This part closes each end of a slotted air cylinder's bore and slows the piston. Lengths run from the barrel's end face, heights from the bore axis toward the slot.

- Bore 25 mm. A steel sealing band 8 mm wide crosses the top, its underside at 11.6, and runs on 8 mm past the barrel.
- M2.5 screws come down through the slot at 3.8 and 10.2 inside, to height 8.0. They need threads to pull against.
- The end cap has a recess 28.2 in diameter and 1.5 deep, with a flat at -11.9. It feeds air on the axis and takes trapped air 6.5 from the axis; the two must stay apart.
- The piston stops 22 inside, on a rubber ring 17 in diameter and 2 thick. Its end has a 9 mm hole, 24 deep, with a seal for an 8 mm pipe. Cushioned travel: 17.
- 8 bar, with higher peaks while cushioning; 393 N end load.
- 2,000 a year.

Most of this shape is round, so it is turned from acetal bar, which also spares the seals and the band.

The body is 24.8 mm in diameter and 20 mm long. Its O-ring groove has a flat at height 9.75, which makes room for the ring under the band. A milled bed at 11.6 carries the band and runs out through the flange for its tail. A pocket 3 mm deep below that bed takes a steel nut for both screws, since M2.5 threads in acetal would be weak.

The pipe is 8 mm outside, 5 mm inside and 24 mm long, with a 2 mm tapered nose to enter the seal.

Trapped air leaves by a 2 mm vent. Its mouth widens to 5 mm and reaches 1.5 mm past the rubber ring's rim, so the ring can't close it. On the cap side, two face grooves hold O-rings: the inner one keeps feed and trapped air apart, the outer one seals the trapped air in, with a 0.4 mm relief between them. A flat on the flange sets the angle.

The part in CadQuery (millimetres):

```python
"""Cushion spigot."""

import math
import cadquery as cq

BORE = 25
LEAD = 0.3  # the flange's broken edge
SEAT_W = 8.4  # a chord of the bore, on which the steel band seals; it has no recess and no step
SEAT_Z = math.sqrt(BORE ** 2 - SEAT_W ** 2) / 2
BORE_LEAD = 0.5
SPIGOT_D, SPIGOT_L = 24.8, 20
FLANGE_D = 28
FLANGE_T = 1.5
FLANGE_FLAT = -11.8
SPIGOT_GROOVE = (-18.3, -14.8)
SPIGOT_ROOT_D = 20.7
SPIGOT_ROOT_FLAT = 9.75  # makes room for the ring under the band
PIPE_D, PIPE_BORE, PIPE_L, PIPE_NOSE = 8, 5, 24, (2, 0.6)  # 17 of cushioned travel
FACE_RINGS, FACE_GROOVE_W, FACE_GROOVE, FACE_RELIEF = ((8, 1.5), (18, 1.5)), 2, 1.2, 0.4
VENT_D, VENT_Z, VENT_MOUTH = 2, -7.5, 5  # lets the trapped air out to the end cap; its mouth reaches past the rubber ring's rim
INNER_BAND_T = 0.15
BAND_UNDER = SEAT_Z - INNER_BAND_T
CLAMP_X = (-10.2, -3.8)  # the two M2.5 screws
TIP_ROOM_D = 3
TIP_ROOM = 1.4
INLAY_W, INLAY_T, INLAY_PLAY = 6, 3, 0.1


CLAMP_PITCH, CLAMP_MID = CLAMP_X[1] - CLAMP_X[0], sum(CLAMP_X) / 2
SPIGOT_PROFILE = [  # (x, radius), from the pipe's tip
    (-SPIGOT_L - PIPE_L, PIPE_D / 2 - PIPE_NOSE[1]), (-SPIGOT_L - PIPE_L + PIPE_NOSE[0], PIPE_D / 2), (-SPIGOT_L, PIPE_D / 2),
    (-SPIGOT_L, SPIGOT_D / 2 - BORE_LEAD), (-SPIGOT_L + BORE_LEAD, SPIGOT_D / 2), (0, SPIGOT_D / 2), (0, FLANGE_D / 2), (FLANGE_T - LEAD, FLANGE_D / 2), (FLANGE_T, FLANGE_D / 2 - LEAD)]


def ring_radius(ring):
    return (ring[0] + ring[1]) / 2


def turned(points):
    """A polygon of (x, radius) points, revolved about the x axis."""
    return cq.Workplane("XY").polyline(points).close().revolve(360, (0, 0, 0), (1, 0, 0))


def groove(x0, x1, r0, r1):
    """The solid that cuts a turned groove."""
    return turned([(x0, r0), (x1, r0), (x1, r1), (x0, r1)])


spigot = turned([*SPIGOT_PROFILE, (FLANGE_T, PIPE_BORE / 2), (-SPIGOT_L - PIPE_L, PIPE_BORE / 2)])
spigot = spigot.cut(groove(*SPIGOT_GROOVE, SPIGOT_ROOT_D / 2, BORE))
for ring in FACE_RINGS:
    spigot = spigot.cut(groove(FLANGE_T - FACE_GROOVE, FLANGE_T, ring_radius(ring) - FACE_GROOVE_W / 2, ring_radius(ring) + FACE_GROOVE_W / 2))
spigot = spigot.cut(groove(FLANGE_T - FACE_RELIEF, FLANGE_T, *map(ring_radius, FACE_RINGS)))

# the band's bed, which runs on through the flange for its tail
spigot = spigot.cut(
    cq.Workplane("XY", origin=(0, 0, BAND_UNDER))
    .box(2 * SPIGOT_L, BORE, BORE, centered=(True, True, False))
)
spigot = spigot.cut(
    cq.Workplane("XY", origin=(sum(SPIGOT_GROOVE) / 2, 0, SPIGOT_ROOT_FLAT))
    .box(SPIGOT_GROOVE[1] - SPIGOT_GROOVE[0], BORE, BORE, centered=(True, True, False))
)
spigot = spigot.cut(
    cq.Workplane("XY", origin=(0, 0, FLANGE_FLAT - BORE))
    .box(2 * SPIGOT_L, BORE, BORE, centered=(False, True, False))
)

# the inlay's pocket, with room for the screws' tips
inlay_w = INLAY_W + 2 * INLAY_PLAY
spigot = spigot.cut(
    cq.Workplane("XY", origin=(CLAMP_MID, 0, BAND_UNDER))
    .slot2D(CLAMP_PITCH + inlay_w, inlay_w)
    .extrude(-INLAY_T)
)
spigot = spigot.cut(
    cq.Workplane("XY", origin=(0, 0, BAND_UNDER - INLAY_T))
    .pushPoints([(x, 0) for x in CLAMP_X])
    .circle(TIP_ROOM_D / 2)
    .extrude(-TIP_ROOM)
)

# the vent, countersunk at its mouth
spigot = (
    spigot.copyWorkplane(cq.Workplane("ZY", origin=(-SPIGOT_L, 0, VENT_Z)))
    .pushPoints([(0, 0)])
    .cskHole(VENT_D, VENT_MOUTH, 90, depth=FLANGE_T + SPIGOT_L)
)

result = spigot
```
